A thin jaw plate hangs from the end face of a swinging lever and presses on a row of snack bags. A strip on its outside must spread the clamping force along the plate's top.

- Lever's face: 100 mm wide, 22 mm high. M5 threads, 12 mm deep, at 0 and ±35 mm from the middle, 4 mm above mid-height.
- Jaw plate: 3 mm stainless sheet between face and strip, with matching 5.5 mm holes.
- The bags push the plate outward with 55 N, 214 mm below the face's mid-height.
- A bent plate is changed on the line, so the strip comes off often and has no right or wrong side.
- Product is close by: no sharp edges.
- 120 a year.

The strip covers the lever's whole face, 100 × 22 mm, so the plate is held right down to the face's lower edge.

Outward push makes the plate lever against the strip there. About the face's top edge, 55 N × 225 mm / 22 mm = 562 N presses on the strip's lower edge, 15 mm below the screws. That is 8.4 N m across the row of holes. At 4 mm thick, with three 5.5 mm holes taken off, the stress is 38 MPa, so 6061 is ample.

A flat outline with three holes is a laser job, with no set-up on a mill. Corners have a 2 mm radius. The strip is tumbled to take off the cut edge. Because the holes are symmetrical about the middle, it can go on either face out. But the lever's threads lie 4 mm above mid-height, so a strip only as high as the face, 22 mm, would also go on upside down, and then leave the lowest 8 mm of the face uncovered. So the strip is 30 mm high, with the holes at mid-height: either long edge then reaches the face's lower edge, 15 mm below the screws, and the other stands 8 mm above the lever. An M5 × 16 screw passes strip and plate and still has 9 mm in the lever.

The part in CadQuery (millimetres):

```python
"""Side strip."""

import cadquery as cq

CLEAR = {3: 3.4, 4: 4.5, 5: 5.5, 6: 6.6, 8: 9, 10: 11, 12: 13.5}
LEVER_W = 100
LEVER_HALF = 11
SIDE_SCREWS, SIDE_SCREW_Z = (-35, 0, 35), 4
STRIP_T = 4
STRIP_H = 2 * (LEVER_HALF + SIDE_SCREW_Z)  # either long edge reaches the face's lower edge

strip = (
    cq.Workplane("XY")
    .rect(LEVER_W, STRIP_H)
    .extrude(STRIP_T)
    .edges("|Z")
    .fillet(2)
    .faces(">Z")
    .workplane(origin=(0, 0, STRIP_T))
    .pushPoints([(x, 0) for x in SIDE_SCREWS])
    .hole(CLEAR[5])
)

result = strip
```
